The head of a palm-sized toy robot needs its outer cover, with an opening for a lit face and a push-button on the crown. Datum: the cover's lower rim, z up, the face towards -y, in mm.
- The rim rests on a ring of 26.9 radius, whose spigot of 25.35 radius rises to z 1.2.
- Two 2 mm tapping screws come from below at x ±19, y -6.2. They clamp a stack that ends at z 5.2, and their tips reach z 11.8.
- The face, about 40 wide and 20 high, is a separate lens close behind the opening.
- The button's round foot, 8 across, passes the crown and ends at z 31.4; the crown stays below that.
- A cup 12.3 across, cemented in from below with its top at z 28.45, guides the button and passes on a slap.
- Children handle it and drop it from 0.85 m.
- Yearly need: 200,000.

This is the most visible piece, so it comes from a polished mould in ABS, which is tough and takes cement. The wall is 1.4 mm. The profile leans inward from the rim up, so the skin releases upward without added draft. Only the face opening needs a side core. Its edge is rounded to 0.8 mm, for fingers and for looks.

Two posts, 4 mm across at their tips, come down to z 5.2 with 1.6 mm pilots. The screws bite 11.8 - 5.2 = 6.6 mm.

Under the crown a short collar with a 1 mm wall takes the cup in a 12.4 mm bore about 2 mm deep. A 0.3 mm lead-in starts it straight. The cup's top meets the bore's ceiling, which fixes its height while the cement sets. The hole above is 8.4 mm, which gives the button's foot 0.2 mm all round.

The model, in CadQuery:

```python
"""Head dome. Its lower rim, the brief's z 0, lies at z 53.5 here."""

from math import cos, radians, sin, tan
import cadquery as cq

WALL = 1.4
RIB = 1.2
DRAFT = 0.6
BOSS_D = 4.0
PILOT_D = 1.6
PLAY = 0.12
LEAD_IN = 0.3
DOME = ((27.15, 51.5), 92.7, ((48, 26), (22, 52), (58, 4.5)))  # where the profile starts (radius, height), its heading, and its arcs (radius, angle)
RIM_Z = 53.5
FACE_FOCUS_Z, FACE_AHEAD = 60, 20  # the window flares from this point on the axis through an outline so far ahead
FACE = ((0.9, 21.1), (5.6, 26.6), (11.2, 29.6), (19, 29.8), (26, 24.6), (29.1, 15.8), (27.4, 7.2), (19.7, 2.2), (10, -0.3), (0, -1))  # across, up
FACE_EDGE_R = 0.8
HEAD_SCREW_X, HEAD_SCREW_Y, HEAD_PILOT_L = 19, -6.2, 13
FOOT_D = 8
FLANGE_Z = 81.6
BUTTON_STOP = 0.7
BUTTON_PLAY = 0.35
COLLAR_Z, SHELF_Z = FLANGE_Z + BUTTON_PLAY, FLANGE_Z - RIB - BUTTON_STOP
CUP_D, CUP_WALL = 12.3, 1  # the cup that guides the button, and the wall of the collar round it
BOARD_T = 1.0
BOARD_Z = 56.5
BOARD_TOP = BOARD_Z + BOARD_T
Z = cq.Vector(0, 0, 1)


def slope(angle):
    return tan(radians(angle))


def pin(start, way, d, length, draft=DRAFT):
    """A round boss or hole, d across at start, that widens by its draft along way."""
    cone = cq.Solid.makeCone(d / 2, d / 2 + length * slope(draft), length, cq.Vector(*start), way)
    return cq.Workplane(obj=cone)


def skull(inset=0.0):
    """The head's solid shape, inset from its skin."""
    (x, z), heading, arcs = DOME
    h = radians(heading)
    x, z = x - inset * sin(h), z + inset * cos(h)
    foot_z = z
    area = cq.Workplane("YZ").moveTo(x, z)
    for radius, angle in arcs:
        r = radius - inset
        middle, end = (
            (x + r * (sin(h + a) - sin(h)), z + r * (cos(h) - cos(h + a)))
            for a in (radians(angle / 2), radians(angle))
        )
        area = area.threePointArc(middle, end)
        x, z = end
        h += radians(angle)
    return area.lineTo(0, z).lineTo(0, foot_z).close().revolve(360, (0, 0), (0, 1))


def face_flare():
    """The flaring shape that opens the face window."""
    points = [*FACE, *((-x, up) for x, up in FACE[-2::-1])]
    outline = (
        cq.Workplane("XZ", origin=(0, -FACE_AHEAD, 0))
        .spline(points)
        .tangentArcPoint(points[0], relative=False)
        .wire()
        .val()
    )
    flare = cq.Solid.makeLoft([outline.scale(f) for f in (0.3, 1.8)], True)
    return cq.Workplane(obj=flare).translate((0, 0, FACE_FOCUS_Z))


head = skull()
window = face_flare()
skins = [head.val().Shells()[0], window.val().Shells()[0]]


def on_window_edge(edge):
    """Whether an edge lies where the window meets the head's skin."""
    middle = edge.positionAt(0.5)
    point = cq.Vertex.makeVertex(*middle.toTuple())
    return middle.y < -5 and all(skin.distance(point) < 0.01 for skin in skins)


dome = head.cut(window).edges().filter(on_window_edge).fillet(FACE_EDGE_R)
dome = dome.cut(skull(WALL)).cut(cq.Workplane("XY").circle(40).extrude(RIM_Z))

# screw bosses, and the collar for the button's cup
for side in (1, -1):
    tip = (side * HEAD_SCREW_X, HEAD_SCREW_Y, BOARD_TOP + RIB)
    dome = dome.union(pin(tip, Z, BOSS_D, 20).intersect(skull(WALL / 2)))
    dome = dome.cut(pin(tip, Z, PILOT_D, HEAD_PILOT_L, -DRAFT))
mouth = (0, 0, SHELF_Z + 0.2)
dome = (
    dome.union(pin(mouth, Z, CUP_D + PLAY + 2 * CUP_WALL, 5).intersect(skull(WALL / 2)))
    .cut(pin((0, 0, COLLAR_Z), -Z, CUP_D + PLAY, 3))
    .cut(pin(mouth, Z, CUP_D + PLAY + 2 * LEAD_IN, LEAD_IN, -45))
    .cut(cq.Workplane("XY", origin=(0, 0, COLLAR_Z)).circle((FOOT_D + 0.4) / 2).extrude(4))
)

result = dome
```
